- Two of these stand on a table, one on either side of a tray. They guide the tray as it slides in by hand, and hold it down when needles pull out of its contents.
- Datum: the table's top and the tray's side face.
- The tray's side has a groove along its whole length, 10 mm deep, from 44 to 68 mm up.
- Wanted play: 0.3 mm, sideways and upward.
- A clamp presses on the bracket from above, in a band from 36 to 62 mm outward of the tray's side. Its channel is 50.2 mm wide along the slide and 4.6 high.
- Upward pull: 40 N on each bracket.
- The tray enters from one end. Both brackets are the same piece, one of them turned half round.
- 240 a year.

The bracket has to reach over the groove's lower edge and out to the clamp, so it is an angle with a lip. I mill it from 6061-T6, first from the foot's side and then from the lip's.

The lip's underside is 44.3 mm up, 0.3 above the groove's edge. It is 3 mm thick and reaches 5.7 mm into the groove. Its underside rises by 1.5 mm over the last 6 mm at both ends, so the piece fits either side, and a tray that arrives slightly high still finds its way under.

The foot is 50 mm long, which puts about 14 mm of it under the clamp. At 5 mm thick it stands 0.4 above the clamp's channel, so the clamp grips. It has no holes, and can be shifted until the play is right.

Bending is greatest under the clamp: at most 40 N × 53 mm on 50 × 5 mm, or 10 MPa.

CAD program (FreeCAD, mm):

```python
"""Tray bracket. The tray slides in under its lip, which reaches into the grip groove and holds it down as the needles leave.

z = 0 is the table's top. y = 0 is the upright's inner face, 0.3 outward of the tray's side; the foot runs outward, toward +y."""

import FreeCAD as App
import Part
from FreeCAD import Vector

BRACKET_L, BRACKET_FOOT, BRACKET_T, BRACKET_PLAY = 50, 50, 5, 0.3
BRACKET_LIP, LIP_LEAD_IN = (6, 3), (6, 1.5)  # reach and thickness; length and rise
GRIP_Z = 56
GRIP_H = 24
BRACKET_H = GRIP_Z - GRIP_H / 2 + BRACKET_PLAY + BRACKET_LIP[1]
RIGHT = Vector(0, -1, 0)

end, under = BRACKET_L / 2, BRACKET_H - BRACKET_LIP[1]
foot = Part.makeBox(BRACKET_L, BRACKET_FOOT, BRACKET_T, Vector(-end, 0, 0))
upright = Part.makeBox(BRACKET_L, BRACKET_T, BRACKET_H, Vector(-end, 0, 0))

half = [(end - LIP_LEAD_IN[0], under), (end, under + LIP_LEAD_IN[1]), (end, BRACKET_H)]
points = [Vector(x, 0, z) for x, z in half + [(-x, z) for x, z in half[::-1]]]
lip = Part.Face(Part.makePolygon(points + points[:1])).extrude(RIGHT * BRACKET_LIP[0])

result = upright.multiFuse([foot, lip]).removeSplitter()
Part.show(result)
```
